Robot arm, elbow: the upper arm's drive turns this part about the arm's long axis, and the part carries the drive that bends the elbow. One design fits both arms; 200 a year.

From the elbow axis (along x), z up the arm:
- Above: output face at z = 48 looking down, 22 mm pilot, six M4 on a 32 mm circle, 58 degrees apart with one wider gap. Heads are 4 mm high.
- Elbow drive: 60 mm body, mounting face at x = 26 looking toward +x, 46 mm register, six M3 on a 54 mm circle, put in from +x.
- The forearm turns beyond x = 36.
- Loads: 37 N m peak about either drive's axis; about 18 N m about y when 3.5 kg is held out sideways. The hand should sink as little as possible.
- Two cover halves need an M3 thread each, front and back; a cable coupler needs a 2.4 mm hole.

Stiffness decides this part more than strength. Only 18 mm lies between the output above and the elbow drive's body, and the load held sideways bends the upright just there.

I mill it from a block of 7075. The foot is 9.5 mm thick, which leaves room for the M4 heads over the drive. The ring round the drive's register is 7 mm thick and ends 3 mm short of the forearm.

A strip 34 x 7 mm would stand 18 N m at 65 MPa, but it would flex. So a saddle fills the corner behind the ring, 6 mm deep, right down to the drive. At 13 mm the section is about six times as stiff. Its underside is bored 61 mm, 0.5 mm clear of the drive, and the radius at its root starts just outside the screw heads.

The outer corner is cut off at a slant, where it adds little. The cover's threads sit in the neck's front and back.

CAD program (FreeCAD, mm):

```python
"""Elbow bracket. A saddle fills the corner, and backs the ring right down to the module."""

import math
import FreeCAD as App
import Part
from FreeCAD import Vector

X, Y, Z = Vector(1, 0, 0), Vector(0, 1, 0), Vector(0, 0, 1)
SWIVEL_RISE = 48  # output face of the upper arm's drive above the elbow axis
ELBOW_FACE = 36
POST_FLOOR = 2
POST_SCREW = 8
PITCH = {2: 0.4, 2.5: 0.45, 3: 0.5, 4: 0.7, 5: 0.8, 6: 1, 8: 1.25, 10: 1.5}
CLEAR = {2: 2.4, 3: 3.4, 4: 4.5, 5: 5.5, 6: 6.6, 8: 9}
HEAD = {2: 3.8, 3: 5.5, 4: 7, 5: 8.5, 6: 10}
FLAT = 0.5

# The elbow's joint module
ELBOW_D = 60
PLATE = 7  # the link's wall that the case is bolted to
NOSE = 10  # output face to mounting face
CASE_BOLTS = (6, 3, 54)  # count, thread, circle
OUTPUT_BOLTS = (6, 4, 32, 58)  # and the degrees between them: the one wider gap lets a link go on in one way only
PILOT = 22
JOURNAL, RACE = 40, 2  # crossed rollers: bore, inner ring's wall
FLANGE = JOURNAL + 2 * RACE - 1
SPIGOT = JOURNAL + 2 * RACE + 2
ELBOW_T = 9.5


def bolt_circle(centre, x, y, bolts):
    count, _, circle, step = (*bolts, 360 / bolts[0])[:4]
    angles = [math.radians(180 + (k - (count - 1) / 2) * step) for k in range(count)]
    return [centre + x * (circle / 2 * math.cos(a)) + y * (circle / 2 * math.sin(a)) for a in angles]


def drill(shape, points, way, d, depth):
    """Holes that go down from the points, in a face that looks along way."""
    for point in points:
        shape = shape.cut(Part.makeCylinder(d / 2, depth, point, way * -1))
    return shape


def tap(shape, points, way, m, depth):
    """Blind threads, with the tap drill two pitches deeper."""
    shape = drill(shape, points, way, m, depth)
    return drill(shape, points, way, m - PITCH[m], depth + 2 * PITCH[m])


def lobed(origin, along, across, r, half, length, blend=8):
    """A disc with a neck that runs along, and the corners between them blended."""
    def at(u, v):
        return origin + along * u + across * v

    # centre of the blend, and its ends on the disc and on the neck
    cu, cv = math.sqrt((r + blend) ** 2 - (half + blend) ** 2), half + blend
    du, dv = cu * r / (r + blend), cv * r / (r + blend)
    mu, mv = -cu / (r + blend), -cv / (r + blend) - 1
    size = math.hypot(mu, mv)
    mu, mv = cu + blend * mu / size, cv + blend * mv / size
    edges = [
        Part.Arc(at(du, dv), at(-r, 0), at(du, -dv)).toShape(),
        Part.Arc(at(du, -dv), at(mu, -mv), at(cu, -half)).toShape(),
        Part.LineSegment(at(cu, -half), at(length, -half)).toShape(),
        Part.LineSegment(at(length, -half), at(length, half)).toShape(),
        Part.LineSegment(at(length, half), at(cu, half)).toShape(),
        Part.Arc(at(cu, half), at(mu, mv), at(du, dv)).toShape(),
    ]
    return Part.Face(Part.Wire(edges))


ELBOW_NECK = 17
ELBOW_SADDLE, SADDLE_ROOT = (20, 25), 3.2  # its face and its lower edge; its radius to the foot, clear of the screws' heads
PEG, PEG_DEPTH = 2.4, 1.25

ring = ELBOW_FACE - NOSE
outer = ring + PLATE
under = SWIVEL_RISE - ELBOW_T

# Foot: a round end with a flat
foot = lobed(Vector(0, 0, under), X, Y, FLANGE / 2, ELBOW_NECK, 20).extrude(Z * ELBOW_T)
foot = foot.cut(Part.makeBox(10, 60, 20, Vector(FLAT - FLANGE / 2 - 10, -30, under - 5)))

# Upright: the ring around the elbow axis
upright = lobed(Vector(ring, 0, 0), Z, Y, ELBOW_D / 2 + 1, ELBOW_NECK, 32).extrude(X * PLATE)

# Neck, with the slanted web outside and the saddle inside
face, edge = ELBOW_SADDLE
cx, cz = face - SADDLE_ROOT, under - SADDLE_ROOT
profile = Part.makePolygon([Vector(x, -ELBOW_NECK, z) for x, z in [
    (cx, under), (0, under), (0, SWIVEL_RISE), (25, SWIVEL_RISE),
    (outer, SWIVEL_RISE - 12), (outer, edge), (face, edge), (face, cz)]])
root = Part.Arc(
    Vector(face, -ELBOW_NECK, cz),
    Vector(cx + SADDLE_ROOT * math.sqrt(0.5), -ELBOW_NECK, cz + SADDLE_ROOT * math.sqrt(0.5)),
    Vector(cx, -ELBOW_NECK, under)).toShape()
neck = Part.Face(Part.Wire(profile.Edges + [root])).extrude(Y * (2 * ELBOW_NECK))

part = neck.fuse(foot).fuse(upright).removeSplitter()

# Room for the module's case
part = drill(part, [Vector(ring, 0, 0)], X, ELBOW_D + 1, ring)

# The H7 bore for an output's pilot, and its bolt circle
seat = Vector(0, 0, under)
part = drill(part, [seat], Z * -1, PILOT, ELBOW_T)
part = drill(part, bolt_circle(seat, X, Y, OUTPUT_BOLTS), Z * -1, CLEAR[OUTPUT_BOLTS[1]], ELBOW_T)

# The H7 bore for a module's spigot, and its counterbored bolt circle
seat = Vector(outer, 0, 0)
bolts = bolt_circle(seat, Z * -1, Y, CASE_BOLTS)
part = drill(part, [seat], X, SPIGOT, PLATE)
part = drill(part, bolts, X, CLEAR[CASE_BOLTS[1]], PLATE)
part = drill(part, bolts, X, HEAD[CASE_BOLTS[1]] + 0.5, CASE_BOLTS[1])

# Threads for the posts
for s in (1, -1):
    part = tap(part, [Vector(25, s * ELBOW_NECK, 40)], Y * s, 3, POST_SCREW - POST_FLOOR + 1)

# Hole for the arm coupler's barbed peg
part = drill(part, [Vector(-17, 0, under)], Z * -1, PEG, PEG_DEPTH * PEG + 0.5)

result = part.removeSplitter()
Part.show(result)
```
